On a spot welding robot the gun's hoses and cables leave a fixed drum and end at fittings that turn with the forearm. This part carries those fittings and closes the drum's open end.

With z = 0 on the forearm's flange face, forward positive:
- Flange 196 mm in diameter, with six M5 threads on a 184 mm circle, the first at 0°. Screw heads stand proud inside 153 mm.
- Drum: 266 mm outside, its edge at z = −38. It must never be touched.
- Fittings on a 242 mm circle: M22 at 53, 36, 19, 2, −15, −96, 104, 87 and 70°; M32 at −35 and −57°; M28 at −78°. Lock nuts measure up to 36 mm across flats.
- The fitting at 70° is the earth post and must make contact: it earths the ring and, through it, the forearm and wrist.
- Spatter must not fall straight into the drum.
- 1,500 a year.

A shallow dish does both jobs: its floor holds the fittings and its rim covers the drum's edge. The rim reaches back to z = −46, so it overlaps the drum by 8 mm, with 11 mm of air between them all round. Spatter has to turn a corner to get in.

The dish is 292 mm across. The largest nut, turned flat side outward, reaches 139 mm. But a nut turns as it is tightened, and this one's corners sweep out to 141.8 mm. With an inside radius of 4 mm the floor would be flat only to 140 mm, and they would ride 1.8 mm onto the corner. So that radius is 2 mm, which keeps the floor flat to 142 mm. The 168 mm centre hole clears the screw heads and still leaves 14 mm of seat on the flange.

Spinning forms floor and rim from one disc of 2 mm DC01, without a seam, and gives the corner its radius. The holes are drilled afterwards, each fitting's 0.5 mm over its thread. The black coat is masked at the earth post, and on the 14 mm seat, which must meet the forearm's flange metal to metal to pass the earth on.

The model, in build123d:

```python
"""End ring. Here z counts along the forearm's axis from above the elbow, so the forearm's flange face lies at z = 558."""

import math
from typing import NamedTuple
from build123d import *

X, Y, Z = Vector(1, 0, 0), Vector(0, 1, 0), Vector(0, 0, 1)
ORIGIN = (0, 0, 0)
PITCH = {3: 0.5, 4: 0.7, 5: 0.8, 6: 1, 8: 1.25, 10: 1.5, 12: 1.75, 16: 2, 20: 2.5}
CLEARANCE = {3: 3.4, 4: 4.5, 5: 5.5, 6: 6.6, 8: 9, 10: 11, 12: 13.5, 16: 17.5, 20: 22}
LEAD = 0.5  # lead-in chamfer
DRILL_POINT = 140


class Holes(NamedTuple):
    """Like holes in a face that looks along up. kind: drill, tap or ream. sink: a counterbore (d, depth) or countersink (d,). beyond: how much further the drill goes."""
    spots: list
    up: Vector
    d: float
    depth: float
    kind: str = "drill"
    through: bool = True
    sink: tuple = ()
    beyond: float = 0


class Seat(NamedTuple):
    """A round machined floor at `at`, with its wall; rough and cored: what the casting leaves open in floor and wall. A fit has a lead-in."""
    at: tuple
    up: Vector
    d: float
    height: float
    rough: float = 0
    fit: bool = False
    cored: float = 0


class Flat(NamedTuple):
    """A face that is milled right across."""
    at: tuple
    up: Vector
    size: tuple
    height: float


def face_at(at, up):
    return Plane(at, x_dir=Y if abs(up.X) > 0.99 else X if abs(up.X) < 0.01 else up.cross(Z), z_dir=up)


def on(at, up=Z, turn=0):
    return face_at(at, up).location * Rot(0, 0, turn)


def polar(r, angle):
    return r * math.cos(math.radians(angle)), r * math.sin(math.radians(angle))


def ring(at, up, pcd, count, start=0):
    return [face_at(at, up).from_local_coords(polar(pcd / 2, start + 360 * k / count)) for k in range(count)]


def box(x0, x1, y0, y1, r=0):
    return [(x0, y0, r), (x1, y0, r), (x1, y1, r), (x0, y1, r)]


def outline(corners):
    """A sketch through corners (x, y), (x, y, radius), or (x, y, "arc") for a point that an arc passes through."""
    marks = []
    for before, corner, after in zip([corners[-1], *corners], corners, [*corners[1:], corners[0]]):
        here, r = Vector(corner[:2]), corner[2] if len(corner) > 2 else 0
        if r and r != "arc":
            a, b = (Vector(before[:2]) - here).normalized(), (Vector(after[:2]) - here).normalized()
            half = math.radians(a.get_angle(b)) / 2
            marks += [(here + a * r / math.tan(half), False), (here + (a + b).normalized() * (r / math.sin(half) - r), True), (here + b * r / math.tan(half), False)]
        else:
            marks.append((here, r == "arc"))
    edges = [Edge.make_three_point_arc(a, b, c) if bowed else Edge.make_line(a, b)
             for (a, skip), (b, bowed), (c, _) in zip(marks, marks[1:] + marks[:1], marks[2:] + marks[:2]) if not skip and (b - a).length > 1e-6]
    anticlockwise = sum(a.cross(b).Z for (a, _), (b, _) in zip(marks, marks[1:] + marks[:1])) > 0
    return Face(Wire(edges)) if anticlockwise else outline(corners[::-1])


def chamfered(profile):
    """A turned profile (r, z, chamfer) as plain corners; a negative chamfer is a radius."""
    corners = []
    for before, corner, after in zip([profile[-1], *profile], profile, [*profile[1:], profile[0]]):
        here, size = Vector(corner[:2]), corner[2] if len(corner) > 2 else 0
        if size > 0:
            corners += [tuple(here + (Vector(other[:2]) - here).normalized() * size)[:2] for other in (before, after)]
        else:
            corners.append((*corner[:2], -size))
    return corners


def turn(profile, at=ORIGIN, up=Z, mode=Mode.ADD):
    revolve(on(at, up) * Plane.XZ.location * outline(chamfered(profile)), Axis(at, up), mode=mode)


def drill_size(holes):
    return {"drill": holes.d, "ream": holes.d - (0.2 if holes.d < 13 else 0.5), "tap": round(holes.d - PITCH.get(holes.d, 0) + 0.01, 1)}[holes.kind]


def drilled_depth(holes):
    return holes.depth + holes.beyond + {"drill": 0, "ream": 1, "tap": 2 * PITCH.get(holes.d, 1)}[holes.kind]


def hole_form(holes):
    r = holes.d / 2
    core = drill_size(holes) / 2
    if len(holes.sink) == 2:
        mouth = [(holes.sink[0] / 2, 0), (holes.sink[0] / 2, -holes.sink[1]), (r, -holes.sink[1])]
    else:
        mouth = [(holes.sink[0] / 2, 0), (r, r - holes.sink[0] / 2)] if holes.sink else [(r, 0)]
    deep = drilled_depth(holes)
    point = [(core, -holes.depth), (core, -deep), (0, -deep - core / math.tan(math.radians(DRILL_POINT / 2)))]
    return revolved([(0, 0), *mouth, (r, -holes.depth), *([(0, -holes.depth)] if holes.through else point)])


def revolved(profile):
    return Solid.revolve(Plane.XZ * outline(profile), 360, Axis.Z)


def machine(*features):
    """Takes flats and seats, then holes, out of the piece that is being built."""
    faces, holes = [], []
    for feature in features:
        if isinstance(feature, Flat):
            u, v = feature.size
            faces.append(on(feature.at, feature.up) * Solid.extrude(outline(box(-u / 2, u / 2, -v / 2, v / 2)), Z * feature.height))
        elif isinstance(feature, Seat):
            r, h = feature.d / 2, feature.height
            faces.append(on(feature.at, feature.up) * revolved([(0, 0), (r, 0), *([(r, h - LEAD), (r + LEAD, h)] if feature.fit else [(r, h)]), (0, h)]))
        else:
            form = hole_form(feature)
            holes += [on(spot, feature.up) * form for spot in feature.spots]
    for cutters in filter(None, (faces, holes)):
        add(cutters, mode=Mode.SUBTRACT)


class Bolts(NamedTuple):
    pcd: float
    count: int
    d: float
    start: float = 0

    def spots(self, at=ORIGIN, up=Z):
        return ring(at, up, self.pcd, self.count, self.start)


class Reducer(NamedTuple):
    """The case's mounting face is z = 0 and the output looks to +z. Pairs are (diameter, length or height); the grease's way through the gearing is one hole (d, x, y)"""
    name: str
    ratio: float
    spigot: tuple
    flange: tuple
    body: tuple
    carrier: tuple
    output: tuple
    pilot: tuple
    bore: tuple
    case_bolts: Bolts
    sink: tuple
    output_bolts: Bolts
    dowel: tuple
    oring: tuple
    grams: tuple
    output_orings: tuple = ()
    flange_orings: tuple = ()
    grease_way: tuple = ()


ROLL_REDUCER = Reducer("hollow cycloidal reducer 47:1, 490 N m, with main bearings and seal, greased for life", 47, (120, 12), (170, 25), (140, 55), (108, -10), (146, 75), (80, 4), (64, 79),
                       Bolts(158, 12, 6, 15), (), Bolts(132, 10, 8, 18), (64, 0, 6), (128, 2), (4200, 5200, 1000), [(90, 2)])
SOCKETS = {"36": (57, 25, 157), "24": (38, -89, 168), "20": (32, 90, 170), "18": (28, -38, 42), "14S": (22, 90, 128)}  # MIL-DTL-5015 shell: thread, and a place on another panel, not used here
UNION_D = 22
NECK_FRONT = 430
FOREARM_REAR = NECK_FRONT + ROLL_REDUCER.output[1]
FOREARM_HUB = FOREARM_REAR + 35
FOREARM_FLANGE = FOREARM_HUB + 18
RING_R, RING_T, RING_REAR, RING_BORE, RING_BOLTS = 146, 2, 512, 168, Bolts(184, 6, 5)
FITTINGS = {"Union": (UNION_D, 24), "Welding socket": (UNION_D, 24), "Earth post": (UNION_D, 24), **{f"Socket {shell}": (d, 18) for shell, (d, _, _) in SOCKETS.items()}}  # thread, depth behind the face
FITTING_R = 121
RING_FITTINGS = [*(("Union", 53 - 17 * k) for k in range(5)), ("Socket 20", -35), ("Socket 20", -57), ("Socket 18", -78), ("Socket 14S", -96), ("Welding socket", 104), ("Welding socket", 87), ("Earth post", 70)]
RING_HOLES = [*((*polar(FITTING_R, angle), FITTINGS[name][0] + 0.5) for name, angle in RING_FITTINGS), *((s.X, s.Y, CLEARANCE[5]) for s in RING_BOLTS.spots())]
RING_CORNER = 2  # inside radius; the largest lock nut's corners sweep to 141.8 as it turns, and the floor is flat to 142

inner, front = RING_R - RING_T, FOREARM_FLANGE + RING_T
with BuildPart() as piece:
    turn([(RING_BORE / 2, FOREARM_FLANGE), (inner, FOREARM_FLANGE, -RING_CORNER), (inner, RING_REAR), (RING_R, RING_REAR), (RING_R, front, -RING_CORNER - RING_T), (RING_BORE / 2, front)])
    machine(*(Holes([(x, y, front)], Z, d, RING_T) for x, y, d in RING_HOLES))

result = piece.part
```
